Two arms join each door leaf of a delivery robot to its upright 12 mm hinge shaft, to which they are welded. Seen from above with the right-hand door shut and the shaft's axis as datum, the leaf's screw bosses end in a plane 41 mm ahead, with 3.5 mm tapping screws 39 and 71 mm to the left, driven from behind. The compartment's side wall ends 21 to 24 mm left of the axis and 18 mm ahead, and the arm must pass in front of it. Someone may lean on the leaf's free edge, 195 mm from the axis, with 50 N shared by both arms. The same part should serve left-hand doors. With eight in a robot, 12,000 are needed a year.

The arm needs a level web that turns with the shaft and an upright face for the leaf's screws. One bend in a 3 mm S235 blank gives both, and the steel welds well to the shaft.

A 12.2 mm hole in a round eye of 18 mm slips over the shaft. From there the web runs forward first and then left, with its rear edge 20 mm ahead of the axis, so it passes the compartment's wall by 2 mm. The upright face is 48 mm wide, with two 4.2 mm holes 15 mm above the web's underside.

Each arm takes 25 N in the plane of the web. At its narrowest, 10 mm wide and 19 mm left of the axis, that is 25 x 176 / 50 = 88 MPa. Turned upside down, the same piece fits the left door. It is zinc plated after welding, because the coat would spoil the weld.

The model, in build123d:

```python
"""Hinge arm. The origin is on the pivot"""

from build123d import *

PIVOT = (196, 163)
SHAFT_D = 12
LINKAGE_T = 3
ARM_Y = 204
ARM_HOLE_XS = (125, 157)
ARM_HOLE_Z = 15
TAPPING_CLEAR = 4


def folded(plane, corners, t, width, radius=None):
    """A bent strip: corners are those of its middle line in the plane."""
    with BuildPart() as strip:
        with BuildSketch(plane):
            with BuildLine():
                FilletPolyline(*corners, radius=(radius or t) + t / 2)
            trace(line_width=t)
        extrude(amount=width / 2, both=True)
    return strip.part


def holes(*patterns):
    """Round holes as a sketch; each pattern is (diameter, places)."""
    with BuildSketch() as sketch:
        for d, places in patterns:
            with Locations(*[p[:2] for p in places]):
                Circle(d / 2)
    return sketch.sketch


t, y = LINKAGE_T, ARM_Y - PIVOT[1]
x0, x1 = ARM_HOLE_XS[0] - 8 - PIVOT[0], ARM_HOLE_XS[1] + 8 - PIVOT[0]
with BuildPart() as arm:
    with BuildSketch():
        Polygon((x0, y - 9), (x0, y - 17), (x1 - 10, y - 21), (-19, y - 21), (-8.5, -2.8), (8, 3), (-6, y - 13), (x1, y - 9), align=None)
        Circle(9)
        Circle((SHAFT_D + 0.2) / 2, mode=Mode.SUBTRACT)
    extrude(amount=t, dir=(0, 0, 1))
    with Locations(((x0 + x1) / 2, 0)):
        add(folded(Plane.YZ, [(y - 10, t / 2), (y - t / 2, t / 2), (y - t / 2, ARM_HOLE_Z + 7)], t, x1 - x0))
    with BuildSketch(Plane.XZ.offset(-y)):
        add(holes((TAPPING_CLEAR + 0.2, [(x - PIVOT[0], ARM_HOLE_Z) for x in ARM_HOLE_XS])))
    extrude(amount=t, mode=Mode.SUBTRACT)

result = arm.part
```
